Beneath the insole of a walking brace is a metal footplate with fourteen 12 mm air holes and six unused 3.4 mm screw holes, and under that a folding mechanism which grit would jam. This part lets air through and keeps the dirt of the shoe out. From the point under the ankle, these holes lie between 190 mm forward and 32 mm back, and up to 46 mm to either side. The insole above is 114 mm wide and runs from 202 mm forward to 68 mm back, inside a heel cup. Outside the cup, 64 mm back and 43.5 mm toward the other leg, the footplate has one more open hole, 11 mm wide, which only the other foot needs for its cable. Its twin, on the side away from the other leg, has a rubber grommet with an 8.5 mm bore, and a 4 mm gas tube and the 3.5 mm cable go through that. Nothing may be felt underfoot, and sweat will soak it. Two feet in each of 20 sets make 40 a year.

Filter cloth does both jobs at once: air passes, grit doesn't. It is 0.3 mm thick, so the foot doesn't feel it through the insole.

I cut one undivided piece, 114 × 270 mm, to the same outline as the insole, with a 55 mm radius at the heel and 47 mm at the toe. It then drops into the heel cup, and one pattern marks out both layers. Separate patches over the holes would leave edges to peel off and to feel. The single sheet also covers the six unused screw holes without further work, and the outermost air and screw holes still lie inside its edge, so there is cloth round each of them to be glued down.

The sheet doesn't cover the unused 11 mm cable hole, which lies 5 mm beyond its edge and outside the heel cup, so grit can still fall into the mechanism there. That hole must be closed before the brace is used: with the same rubber grommet as the cable's, for an 11 mm hole in 3 mm plate, and its 8.5 mm bore filled with silicone. The grommet in use must be filled too, round tube and cable, since grains of up to 3 mm can fall through beside them.

The outline is symmetrical and has no holes of its own, so a piece fits either foot. It is cut by hand.

The model, in build123d:

```python
"""B vent screen. It also covers the screw holes that only the other foot uses."""

import math
from build123d import *

FOOT_HALF = 61
FOOT_TOE = -205
TOE_R = 50
SCREEN_T = 0.3  # filter cloth under the insole lets the sole breathe, and keeps the shoe's dirt out of it
CUP_T = 3
CUP_BACK = 71
CUP_BEND = 57


def course(points, closed=False):
    """Straights and arcs through corners (u, v) or (u, v, radius): for each its start, direction, length and turn in degrees."""
    spots, legs, count = [Vector(p[0], p[1]) for p in points], [], len(points)
    ways = [(spots[(k + 1) % count] - spots[k]).normalized() for k in range(count if closed else count - 1)]
    turns = [math.degrees(math.atan2(ways[k - 1].cross(ways[k]).Z, ways[k - 1].dot(ways[k]))) if len(p) > 2 else 0 for k, p in enumerate(points)]
    backs = [p[2] * math.tan(math.radians(abs(t) / 2)) if t else 0 for p, t in zip(points, turns)]
    for k, way in enumerate(ways):
        after = (k + 1) % count
        straight = (spots[after] - spots[k]).length - backs[k] - backs[after]
        if straight > 1e-6:
            legs.append((spots[k] + way * backs[k], way, straight, 0))
        if turns[after]:
            legs.append((spots[after] - way * backs[after], way, points[after][2] * math.radians(abs(turns[after])), turns[after]))
    return legs


def on_leg(leg, share, left=0.0):
    start, way, length, turn = leg
    side = Vector(-way.Y, way.X)
    if not turn:
        return start + way * length * share + side * left
    radius, angle = length / math.radians(turn), math.radians(turn * share)
    return start + side * radius + (way * math.sin(angle) - side * math.cos(angle)) * (radius - left)


def edges_of(legs, left=0.0):
    return [Edge.make_three_point_arc(*(on_leg(leg, t, left) for t in (0, 0.5, 1))) if leg[3] else Edge.make_line(on_leg(leg, 0, left), on_leg(leg, 1, left)) for leg in legs]


def rounded(points):
    """A polygon whose corners may have a radius."""
    face = Face(Wire(edges_of(course(points, closed=True))))
    return face if face.normal_at().Z > 0 else -face


def discs(spots, d, mode=Mode.SUBTRACT):
    with Locations(*spots):
        Circle(d / 2, mode=mode)


def insole_outline():
    half, heel = FOOT_HALF - CUP_T - 1, CUP_BACK - CUP_T
    return rounded([(-half, heel, CUP_BEND - 2), (-half, FOOT_TOE + 3, TOE_R - 3), (half, FOOT_TOE + 3, TOE_R - 3), (half, heel, CUP_BEND - 2)])


outline = insole_outline()
thick = SCREEN_T
holes = ()
plane = Plane.XY

with BuildPart() as plate:
    with BuildSketch(plane):
        add(outline)
        for spots, d in holes:
            discs(spots, d)
    extrude(amount=thick)

result = plate.part
```
